Car panels wait on steel stands in a robot cell, and this is the upright between a stand's bottom frame and a top beam.

- The bottom frame's upper face is 165 mm above the floor, and the top beam's underside is at 850 mm. Both are 70 mm wide.
- Panels weigh less than 20 kg. The real load is a worker who leans on the beam with 500 N sideways; assume one upright takes it all.
- The beam may move by 1 mm at most.
- The stands are painted and stand in oil mist.
- Each cell has twelve uprights, which makes 1,200 a year, so cost counts.

Stiffness decides here, not strength. Square tube is equally stiff both ways, and at 70 × 70 × 4 mm it matches the width of its neighbours, so the weld runs along flush faces.

The length is 850 − 165 = 685 mm. The worker may push at the beam's top edge, 70 mm above the tube's end, so the lever is 685 + 70 = 755 mm. As a cantilever under 500 N the upright lets that edge move 500 × 755³ / (3 × 210,000 × 738,000) = 0.46 mm, less than half of what is allowed. The stress is 500 × 755 / 21,000 = 18 MPa, so plain S235 will do.

Two square saw cuts make the piece. It has no holes: both ends are closed by the tubes it is welded to, and the coating goes on after welding.

The model, in OpenSCAD:

```openscad
// Stand leg, upright along z. Its lower end is at z = 0, which is 165 above the floor.

$fn = 96;

eps = 0.01;

TUBE = 70;
TUBE_WALL = 4;
SILL_Z = 95;
top = 850;

leg_length = top - SILL_Z - TUBE;
corner_radius = 1.5 * TUBE_WALL;


module rounded_square(w, r) {
    offset(r) square(w - 2 * r, center = true);
}


module square_tube(length) {
    difference() {
        linear_extrude(length)
            rounded_square(TUBE, corner_radius);
        translate([0, 0, -eps])
            linear_extrude(length + 2 * eps)
                rounded_square(TUBE - 2 * TUBE_WALL, corner_radius - TUBE_WALL);
    }
}


square_tube(leg_length);
```
